Two beams carry the load deck of a factory robot, and 600 are needed a year. Each lies across the robot on two posts, 188 mm either side of the centre line, whose tops are 40 mm below the deck skin and take an M8 screw with a 13 mm head; its ends meet two side rails whose inner faces are 512 mm apart. At worst the whole 400 kg bears on one beam at two points 75 mm from the centre, and cables must pass through it fore and aft in a 24 mm bush on the centre line, 22.5 mm below the skin, and a 12 mm one 108 mm to the left, 27.5 mm below it.

The skin must lie on the beam while the screws come from above, so a closed section with access holes is the simplest answer. I use S355 box tube, 30 mm wide and 40 mm high with a 2 mm wall, sawn square to 512 mm to fit between the rails for welding.

Between the two load points the moment is 1,962 N × 113 mm = 222 N m. With the cable hole taken out, the section modulus is about 2,360 mm³, so the stress is about 94 MPa. The cable holes go through the side walls near mid-height, where they cost little strength.

At each post a 16 mm hole in the top wall lets the screw's head through. The head then clamps only the bottom wall, through a 9 mm hole; clamped over the full height, the tube would be crushed. It also leaves nothing proud under the skin.

CAD program (CadQuery, mm):

```python
"""Cross beam. The origin is in its middle, 20 mm under the skin; x is forward, y left and z up.
DECK_TOP, DECK_UNDER, SONAR_WAY and the names that end in _Z are heights over the floor."""

import cadquery as cq

POST_Y = 188
DECK_W = 580
DECK_TOP = 360
DECK_T = 2.5
DECK_RIM_T = 2
DECK_UNDER = DECK_TOP - DECK_T
RAIL, RAIL_WALL, RAIL_R, BEAM_H = 30, 2, 3, 40
RIM_GAP = 2
SIDE_RAIL_Y = DECK_W / 2 - DECK_RIM_T - RIM_GAP - RAIL / 2
BEAM_Z = DECK_UNDER - BEAM_H / 2
SONAR_Y = 108
SONAR_Z = 328
CABLE_HOLE, BEAM_HOLE_Z, SONAR_WAY = 24, 335, SONAR_Z + 2
CLEAR = {3: 3.4, 4: 4.5, 5: 5.5, 6: 6.6, 8: 9, 10: 11}
SIDES = (1, -1)


def box_tube(w, h, wall, r, length):
    outer = cq.Workplane("XY").box(w, length, h).edges("|Y").fillet(r)
    inner = cq.Workplane("XY").box(w - 2 * wall, length, h - 2 * wall).edges("|Y").fillet(r - wall)
    return outer.cut(inner)


BEAM_HALF = SIDE_RAIL_Y - RAIL / 2

spots = [(0, s * POST_Y) for s in SIDES]
beam = (
    box_tube(RAIL, BEAM_H, RAIL_WALL, RAIL_R, 2 * BEAM_HALF)
    .faces(">Z")
    .workplane(origin=(0, 0, 0))
    .pushPoints(spots)
    .cboreHole(CLEAR[8], 16, RAIL_WALL)  # the screw's head goes through
    .faces(">X")
    .workplane(origin=(0, 0, 0))
    .pushPoints([(0, BEAM_HOLE_Z - BEAM_Z)])
    .hole(CABLE_HOLE)
    .faces(">X")
    .workplane(origin=(0, 0, 0))
    .pushPoints([(SONAR_Y, SONAR_WAY - BEAM_Z)])
    .hole(12)
)

result = beam
```
